Hoses reach a tracked robot through a tail boom, a trough that holds the bundle clear of the tracks. This is one upright side of it; the same piece serves left and right.

Datum: the robot's rear wall and the boom's top edge.

- Join the wall over a height of up to 180 below the top edge.
- The trough's floor, 5 thick, has its underside 77 below the top edge and runs from the wall to 450 aft. From 407 aft it is rolled down, and its end lies 20 lower.
- A roof plate lies on the top edge from 305 to 410 aft.
- Outside, a strap loop of 12 mm rod is welded on, its ends 305 and 395 aft and 30 below the top.
- When the bundle is dragged over the boom's end, this side carries 1.2 kN downward there.
- The outer edges lie open to hands and hoses.
- Stored wet; 80 a year.

The bending grows toward the wall, so the depth does too: 77 for the outer 260 mm, then a slope to 112, and the full 180 over the last 140 mm at the wall. The weakest place is where the 77 depth ends, 260 from the load. There 1.2 kN × 260 = 312 N m on a plate 5 × 77 gives 63 MPa, without counting the floor.

So 5 mm S235 is enough. The piece is flat, laser-cut and welded in, and can be turned over for the other side. Corners away from the wall are rounded 8 to spare hands and hoses.

Two 6.6 holes, 90 apart, clamp the plate while its edges are broken before painting. They sit exactly where the strap loop's 12 mm ends are welded on later, so they end up covered.

The part in build123d (millimetres):

```python
"""Boom side."""

from functools import cache
from build123d import *

SHEET = 5
CLEAR = {4: 4.5, 6: 6.6, 8: 9, 10: 11, 12: 13.5, 20: 22}  # clearance holes
BODY_REAR = -380
FLOOR_Z = 305
BOOM_END = -830
BOOM_LOW = 408
BOOM_HIGH = 485
BOOM_KNEE = -520
CLEAT = [(-45, 0, 0), (-45, 0, 30), (45, 0, 30), (45, 0, 0)]
CLEAT_AT = (BOOM_END + 100, BOOM_HIGH - 30)


def less(points, origin):
    return [(x - origin[0], y - origin[1]) for x, y in points]


def holes(places, d):
    with Locations(*places):
        Circle(d / 2, mode=Mode.SUBTRACT)


CLEAT_HOLES = less([(CLEAT_AT[0] + end[0], CLEAT_AT[1]) for end in (CLEAT[0], CLEAT[-1])], (BODY_REAR, BOOM_HIGH))


@cache
def make_boom_side():
    with BuildPart() as plate:
        with BuildSketch():
            Polygon(*less([(BODY_REAR, FLOOR_Z), (BODY_REAR, BOOM_HIGH), (BOOM_END, BOOM_HIGH), (BOOM_END, BOOM_LOW), (BOOM_KNEE - 50, BOOM_LOW),
                           (BOOM_KNEE, BOOM_LOW - 35), (BOOM_KNEE, FLOOR_Z)], (BODY_REAR, BOOM_HIGH)), align=None)
            fillet(vertices().filter_by(lambda v: v.X < -1), 8)
            holes(CLEAT_HOLES, CLEAR[6])  # clamping holes, which the cleat's ends cover
        extrude(amount=SHEET)
    return plate.part


result = make_boom_side()
```
